We need the piece that joins a patient's socket to the head of a prosthetic knee and lets the fitter set the alignment. Both neighbours have the standard receiver: a spherical seat of 25 mm radius and four M8 set screws at 90°, their axes sloping 14°.

Measured from the piece's mid-plane, each seat's sphere is centred 14.5 mm away on the opposite side. The screws bear 13.5 mm out, 7.2 mm from the axis. The knee's pocket is 24.4 mm square and ends 19.1 mm out; its face lies 1.6 mm out, with a recess Ø40.4 and 2.7 mm deep. The piece must be able to tilt 7° in there.

It carries 2240 N down and 90 N m of bending, and 250 N m when the wearer kneels back against the knee's flexion stop, in sweat and rain. 300 a year.

The neck of each pyramid decides this part, since all the bending crosses it. I turn the whole form from stainless 420, tempered to about 30 HRC so that it is tough rather than brittle, then mill four flanks at each end.

The flanks lean 14°, square to the screws. Each pyramid is 16.4 mm across at its tip and 12.8 at its neck, so tightening the screws pulls the dome onto its seat. At the neck, 90 N m gives 90,000 / (12.8³ / 6) = 257 N/mm², slightly more because the corners are rounded, and the weight adds about 14. A 3 mm radius blends neck into dome.

Kneeling back is worse: 250 N m gives 257 × 250 / 90 = 714 N/mm², and 420 at 30 HRC yields at about 700. So in this steel the neck has no margin. Before the piece is made, the steel must change to stainless 17-4 PH in condition H1025, which is tough too and yields at 1000 N/mm², 1.4 times that stress. The form can stay.

The tip stands 17.7 mm from the mid-plane, 1.4 short of the pocket's floor. At 7° its edge reaches 32.2 × sin 7° + 8.2 × cos 7° = 12.1 mm sideways, just inside the pocket's 12.2. A Ø41 rim, 3 mm thick, joins the two ends.

The part in CadQuery (millimetres):

```python
"""Pyramid adapter."""

import math
import cadquery as cq

RIM_D = 41
RIM_HALF = 1.5
RIM_EDGE = 0.9
SPHERE_R, SPHERE_FOOT, SPHERE_TOP = 25, (18.7, 2.1), 12.6
PYRAMID_TIP, PYRAMID_AF, PYRAMID_SLOPE, PYRAMID_D, PYRAMID_EDGE, PYRAMID_ROOT = 17.7, 16.4, 14, 20.6, 1.2, 3
SPHERE_CENTRE = SPHERE_FOOT[1] - math.sqrt(SPHERE_R**2 - SPHERE_FOOT[0]**2)
PYRAMID_FOOT = SPHERE_CENTRE + math.sqrt(SPHERE_R**2 - SPHERE_TOP**2)


def outline(profile):
    """A closed outline on XZ from (r, z) corners; a third number is the radius of the arc that ends there."""
    wire = cq.Workplane("XZ").moveTo(*profile[0])
    for x, z, *radius in profile[1:]:
        wire = wire.radiusArc((x, z), radius[0]) if radius else wire.lineTo(x, z)
    return wire.close()


def pyramid_flank(width):
    """A flank from the tip down, and the radius that blends it into the dome's flat top, as (r, z)."""
    slope = math.radians(PYRAMID_SLOPE)
    z = PYRAMID_FOOT + PYRAMID_ROOT * (1 + math.sin(slope))
    r = width / 2 - (PYRAMID_TIP - z) * math.tan(slope)
    return [(width / 2, PYRAMID_TIP), (r, z), (r + PYRAMID_ROOT * math.cos(slope), PYRAMID_FOOT, -PYRAMID_ROOT)]


def beside_flank():
    """What is milled from one side of the pyramid."""
    section = outline([*pyramid_flank(PYRAMID_AF), (RIM_D, PYRAMID_FOOT), (RIM_D, PYRAMID_TIP)])
    return section.extrude(RIM_D, both=True)


def adapter_end():
    """One end as turned, from the tip to the rim."""
    (r, z), *root = pyramid_flank(PYRAMID_D)
    slope = math.radians(PYRAMID_SLOPE)
    back = PYRAMID_EDGE * math.tan(math.pi / 4 + slope / 2)
    return [(0, z), (r - back, z), (r - back * math.sin(slope), z - back * math.cos(slope), PYRAMID_EDGE), *root, (SPHERE_TOP, PYRAMID_FOOT), (*SPHERE_FOOT, SPHERE_R),
            (SPHERE_FOOT[0], RIM_HALF), (RIM_D / 2 - RIM_EDGE, RIM_HALF), (RIM_D / 2, RIM_HALF - RIM_EDGE, RIM_EDGE)]


adapter = outline([*adapter_end(), (RIM_D / 2, 0), (0, 0)]).revolve(360, (0, 0), (0, 1))
for turn in (0, 90, 180, 270):
    adapter = adapter.cut(beside_flank().rotate((0, 0, 0), (0, 0, 1), turn))

result = adapter.mirror("XY", union=True)
```
